The sloping front of a serving robot's head frames a touchscreen and hides a camera that watches the floor; its face lies 42.5 degrees from level. Measured in millimetres down the face from its top edge and from the centreline, the 217 x 136 glass is centred 90 down and sits flush, with ears at ±122, 42 and 138 down, 11 behind the face; support stays meet it at ±139, 30 and 60 down, 18 behind, and the camera's bracket at ±14, 171 down, 24 behind. The camera looks out below the glass, 200 down and 13 behind the face, tilted 7 degrees up from the face's own slope, and its lenses, 31 to each side and 6 further back along its line of sight, need 55 degrees of view sideways. Below, the part lands on a head shell's rim, 377 wide at its top and sloping 38.3 degrees; it is touched and wiped all day, and 1,000 are needed yearly.

Guests look straight at this face, so nothing may be screwed through it. I mould it in glossy black PC-ABS in a polished tool: tougher than plain ABS, and no paint for fingers to wear off.

The tool opens square to the face. That lets the 3 mm wall, the screen opening and all the bosses release together, with the surrounding band drafted by 18 degrees. Only the camera's pocket faces another way, and a slide forms it. Straight edges round the screen opening would scuff, so they have 1 degree of draft, which widens the opening towards the back by 0.05 mm a side.

The screen opening is 218 x 137 mm, half a millimetre round the glass. The camera's is 82 x 14 mm, wide enough for the outer lenses. Bosses for screen, stays and camera bracket stand at their different depths, and every screw goes in from behind. The six for stays and camera bracket are 2.4 to 2.5 mm thick where they join the 3 mm wall, and over about 1.8 mm sink marks show on a gloss face. So each has a groove 1 mm deep and 1.5 mm wide round its root, in the back of the wall: the thickest spot behind the face is then 3 mm, like the wall, where a plain root would make it up to 3.4. Six ribs reach down inside the rim and centre the part on the head.

CAD program (build123d, mm):

```python
"""Visor, drawn with its face level: the origin is the middle of the face's top edge, y runs up the face and z out of it.
The surround is the head shell that it lands on."""

import math
from functools import cache
from build123d import *

SIDES = (-1, 1)
WALL, THIN_WALL, SEAM, BLEND = 3, 2.5, 0.3, 2
FAR = 300  # beyond the robot in plan
LEAN = 0.046  # inward, for each millimetre of height
HALF_WIDTH, WAIST_Y, SIDE_R, REAR_R = 241, -20, 900, 1500
BASE_PLAN = (0, -268, 274, 720, 88, 78)  # height at which it holds, front, rear, front radius, front and rear corner radii
HEAD_PLAN = (1000, -238, 258, 350, 98, 62)
TOP_Z, CREASE_Y, SCREEN_SLOPE, BAND_DRAFT = 1169, -100, 42.5, 18
BAND_Z, BAND_CORNER_Y, BAND_R, BAND_SLOPE = 1138, -67, 90, 38.3
SCREEN_W, SCREEN_H, SCREEN_DOWN = 217, 136, 90
SCREEN_DRAFT = 1  # degrees, on the edges of the screen's opening
EYE_V, EYE_W, EYE_TILT, EYE_POCKET, EYE_WINDOW = -200.5, -13, 7, (-22, -3.5), (82, 14)  # the floor camera, in the band below the glass
VISOR_RIBS = ((165, -20), (160, -100), (95, -175))
VISOR_NOSE = -212.5
STAY_X = 139
STAY_DEPTH = 18
STAY_SCREW_V = (-30, -60)
SCREEN_EARS, SCREEN_EAR_DEPTH = [(side * 122, -SCREEN_DOWN + way * 48) for side in SIDES for way in SIDES], 11
EYE_FLANGE_W, EYE_SCREW = -24, (14, -171)
GROOVE_D, GROOVE_DEPTH = 10.5, 1  # round the roots of the thick bosses, against sink marks; 1.5 wide


def outline(points, inset=0.0):
    """A closed wire through (u, v) or (u, v, corner radius), moved inward by inset."""
    spots = [Vector(p[0], p[1]) for p in points]
    hand = math.copysign(1, sum(a.cross(b).Z for a, b in zip(spots, spots[1:] + spots[:1])))
    corners = []
    for k, point in enumerate(points):
        come, go = (spots[k] - spots[k - 1]).normalized(), (spots[(k + 1) % len(spots)] - spots[k]).normalized()
        turn = math.atan2(come.cross(go).Z, come.dot(go))
        left = Vector(-come.Y - go.Y, come.X + go.X).normalized()
        tip = spots[k] + left * (hand * inset / math.cos(turn / 2))
        radius = point[2] - inset * hand * math.copysign(1, turn) if len(point) > 2 and point[2] else 0
        reach, bulge = radius * abs(math.tan(turn / 2)), math.copysign(radius * (1 / math.cos(turn / 2) - 1), turn)
        corners.append((tip - come * reach, tip + left * bulge, tip + go * reach) if radius > 0 else (tip,))
    edges = []
    for corner, following in zip(corners, corners[1:] + corners[:1]):
        if len(corner) == 3:
            edges.append(Edge.make_three_point_arc(*corner))
        if (following[0] - corner[-1]).length > 1e-6:
            edges.append(Edge.make_line(corner[-1], following[0]))
    return Wire(edges)


def drafted(points, levels, plane=Plane.XY):
    """The outline lofted through (height, inset) levels above a plane."""
    return Solid.make_loft([outline(points, inset).moved(plane.offset(height).location) for height, inset in levels], ruled=True)


def across(points, inset=0.0):
    """A (y, z) outline drawn right across the robot."""
    return Solid.extrude(Face(outline(points, inset).moved(Plane.YZ.offset(-FAR).location)), (2 * FAR, 0, 0))


def block(x=(-FAR, FAR), y=(-FAR, FAR), z=(0, 1200)):
    return Solid.make_box(x[1] - x[0], y[1] - y[0], z[1] - z[0], Plane((x[0], y[0], z[0])))


def peg(plane, d, length, draft=0.0):
    """A round that starts on a plane with diameter d and grows by its draft."""
    if not draft:
        return Solid.make_cylinder(d / 2, length, plane)
    return Solid.make_cone(d / 2, d / 2 + length * math.tan(math.radians(draft)), length, plane)


def facing(at, way):
    return Plane(at, z_dir=way)


def add_bosses(tips, screw, fill, room):
    """Cored bosses from their tips into the wall, for thread-forming screws."""
    add([peg(tip, 2 * screw, 40, 0.8) & fill for tip in tips])
    add([peg(tip, 0.82 * screw, 40, -0.5) & room for tip in tips], mode=Mode.SUBTRACT)


def level(spots, z, way=1):
    return [facing((*spot, z), (0, 0, way)) for spot in spots]


def rectangle(u, v, radius=0):
    return [(u[0], v[0], radius), (u[1], v[0], radius), (u[1], v[1], radius), (u[0], v[1], radius)]


def plan(form, z, inset=0.0):
    """The skin's outline at a height: front arc, corners, side arcs, flat sides, rear corners and rear arc."""
    base, front, rear, front_r, corner_r, rear_corner_r = form
    half, inset = HALF_WIDTH - LEAN * base, inset + LEAN * (z - base)
    nose, flank, tail = Vector(0, front + front_r), Vector(half - SIDE_R, WAIST_Y), Vector(0, rear - REAR_R)
    a, b, d = front_r - corner_r, SIDE_R - corner_r, (flank - nose).length
    corner = nose + (flank - nose).normalized().rotate(Axis.Z, math.degrees(math.acos((a * a + d * d - b * b) / (2 * a * d)))) * a
    rear_corner = tail + Vector(half - rear_corner_r, math.sqrt((REAR_R - rear_corner_r) ** 2 - (half - rear_corner_r) ** 2))
    first, second, third, side = (corner - nose).normalized(), (corner - flank).normalized(), (rear_corner - tail).normalized(), Vector(1, 0)
    flip = lambda v: Vector(-v.X, v.Y, v.Z)
    arc = lambda centre, r, u, v: [centre + w.normalized() * (r - inset) + Vector(0, 0, z) for w in (u, u + v, v)]
    right = [arc(corner, corner_r, first, second), arc(flank, SIDE_R, second, side), arc(rear_corner, rear_corner_r, side, third)]
    right[2:2] = [[right[1][-1], right[2][0]]]
    runs = [arc(nose, front_r, flip(first), first), *right, arc(tail, REAR_R, third, flip(third)), *([flip(p) for p in run[::-1]] for run in right[::-1])]
    return Wire([Edge.make_three_point_arc(*run) if len(run) == 3 else Edge.make_line(*run) for run in runs])


@cache
def skin(inset=0.0, form=BASE_PLAN):
    heights = (880, 1200) if form == HEAD_PLAN else (-20, 1040)
    return Solid.make_loft([plan(form, z, inset) for z in heights], ruled=True)


def band_z(y):
    return BAND_Z + (y - BAND_CORNER_Y) * math.tan(math.radians(BAND_SLOPE))


def below_band(inset=0.0):
    return across([(-FAR, 800), (-FAR, band_z(-FAR)), (BAND_CORNER_Y, BAND_Z, BAND_R), (FAR + 20, BAND_Z), (FAR + 20, 800)], inset)


GLASS = Plane((0, CREASE_Y, TOP_Z), x_dir=(1, 0, 0), z_dir=(0, -math.sin(math.radians(SCREEN_SLOPE)), math.cos(math.radians(SCREEN_SLOPE))))


def behind_crease(gap):
    run = Vector(BAND_CORNER_Y - CREASE_Y, BAND_Z - TOP_Z)
    return across([(CREASE_Y - run.X, TOP_Z - run.Y), (CREASE_Y + 4 * run.X, TOP_Z + 4 * run.Y), (FAR + 50, TOP_Z + 4 * run.Y), (FAR + 50, TOP_Z - run.Y)], gap)


def rim(inset):
    """The outline of the head, on the sloping top edge of the surround."""
    band = Plane((0, BAND_CORNER_Y, BAND_Z), z_dir=(0, -math.sin(math.radians(BAND_SLOPE)), math.cos(math.radians(BAND_SLOPE))))
    return (skin(inset, HEAD_PLAN) & Face.make_rect(900, 900, band)).faces()[0].outer_wire()


@cache
def visor_body(inset=0.0):
    """In the glass's own coordinates: a drafted slab whose band lands on the top edge of the surround."""
    edge = rim(SEAM)
    spots = [GLASS.to_local_coords(edge @ (k / 400)) for k in range(400)]
    spots = sorted((p for p in spots if p.Y < 35 and p.X > 0), key=lambda p: math.atan2(p.Y - 35, p.X))
    spots = [spots[round(k * (len(spots) - 1) / 12)] for k in range(1, 13)]
    nose = GLASS.to_local_coords(min((edge @ (k / 2000) for k in range(2000)), key=lambda p: p.Y))
    spots = [*(Vector(-p.X, p.Y, p.Z) for p in spots[::-1]), Vector(0, nose.Y, nose.Z), *spots]
    rail, wires = Edge.make_spline(spots, parameters=list(range(len(spots)))), []
    for height in (-inset, -70):
        inward = [Vector(-way.Y, way.X).normalized() for way in (rail.tangent_at(p) for p in spots)]
        row = [Vector(p.X, p.Y, height) + way * ((height - p.Z) * math.tan(math.radians(BAND_DRAFT)) + 1.05 * inset) for p, way in zip(spots, inward)]
        wires.append(Wire([Edge.make_spline(row, parameters=list(range(len(row)))), Edge.make_line(row[-1], row[0])]))
    return Solid.make_loft(wires, ruled=True)


def on_glass(shape):
    """A body of the robot, in the glass's own coordinates."""
    return shape.moved(GLASS.location.inverse())


EYE = Plane((0, EYE_V, EYE_W), x_dir=(1, 0, 0), z_dir=(0, -math.cos(math.radians(EYE_TILT)), math.sin(math.radians(EYE_TILT))))  # in the glass's own coordinates


def eye_pocket(wall=0.0):
    """The flat that is scooped out of the visor's band."""
    scoop = drafted(rectangle((-90, 90), EYE_POCKET, 1), [(-EYE_V - 10, 0.2 - wall), (-EYE_V + 60, -1.2 - wall)], Plane.XZ)
    return scoop & drafted(rectangle((-100, 100), (-40, 40)), [(-wall, 0), (80, 0)], EYE)


def eye_opening():
    """Both outer lenses see more than 55 degrees to each side through it."""
    return drafted(rectangle(*((-size / 2, size / 2) for size in EYE_WINDOW), 4), [(-EYE_V - 6, 0.1), (-EYE_V + 4, -0.1)], Plane.XZ.shift_origin((0, 0, EYE_W)))


VISOR_SCREWS = [(side * STAY_X, v) for side in SIDES for v in STAY_SCREW_V]
EYE_SCREWS = [(side * EYE_SCREW[0], EYE_SCREW[1]) for side in SIDES]


def visor_ribs():
    """They reach down inside the surround's rim and centre the visor on it."""
    edge, ribs = on_glass(rim(WALL + SEAM)), []
    for u, v in VISOR_RIBS:
        near = edge.closest_points((u, v, -35))[0]
        along_rim = edge.tangent_at(near)
        inward = Vector(along_rim.Y, -along_rim.X).normalized()
        inward *= math.copysign(1, inward.dot(Vector(u, v) - near))
        for side in SIDES:
            foot = Plane((side * near.X, near.Y, near.Z), x_dir=(side * inward.X, inward.Y, 0), z_dir=(0, 0, 1))
            ribs.append(drafted(rectangle((-0.3, 6), (-0.95, 0.95)), [(-4, 0.33), (30, 0)], foot) & visor_body(1))
    return ribs


with BuildPart() as visor:
    add(visor_body())
    fillet(visor.edges().group_by(Axis.Z)[-1].sort_by(SortBy.LENGTH)[-1], BLEND)
    add(visor_body(WALL), mode=Mode.SUBTRACT)
    add(on_glass(below_band()), mode=Mode.SUBTRACT)  # it seats on the surround
    add(on_glass(behind_crease(0)), mode=Mode.SUBTRACT)
    add(block(y=(-FAR, VISOR_NOSE), z=(-60, 0)), mode=Mode.SUBTRACT)
    opening = rectangle(*((middle - size / 2, middle + size / 2) for middle, size in ((0, SCREEN_W + 1), (-SCREEN_DOWN, SCREEN_H + 1))))
    add(drafted(opening, [(z, z * math.tan(math.radians(SCREEN_DRAFT))) for z in (-10, 10)]), mode=Mode.SUBTRACT)  # widens towards the back
    add(eye_pocket(THIN_WALL) & visor_body(1))
    add(eye_pocket() + eye_opening(), mode=Mode.SUBTRACT)
    add(visor_ribs())
    add([peg(floor, GROOVE_D, 2, 1) for floor in level(EYE_SCREWS + VISOR_SCREWS, GROOVE_DEPTH - WALL, -1)], mode=Mode.SUBTRACT)  # the bosses fill the middle and leave a groove
    add_bosses(level(EYE_SCREWS, EYE_FLANGE_W), 3.5, block(z=(-40, -1)), block(z=(-40, -THIN_WALL)))
    add_bosses(level(SCREEN_EARS, -SCREEN_EAR_DEPTH), 2.9, block(z=(-40, -1)), block(z=(-40, -1.8)))
    add_bosses(level(VISOR_SCREWS, -STAY_DEPTH), 3.5, block(z=(-40, -1)), block(z=(-40, -THIN_WALL)))

result = visor.part
```
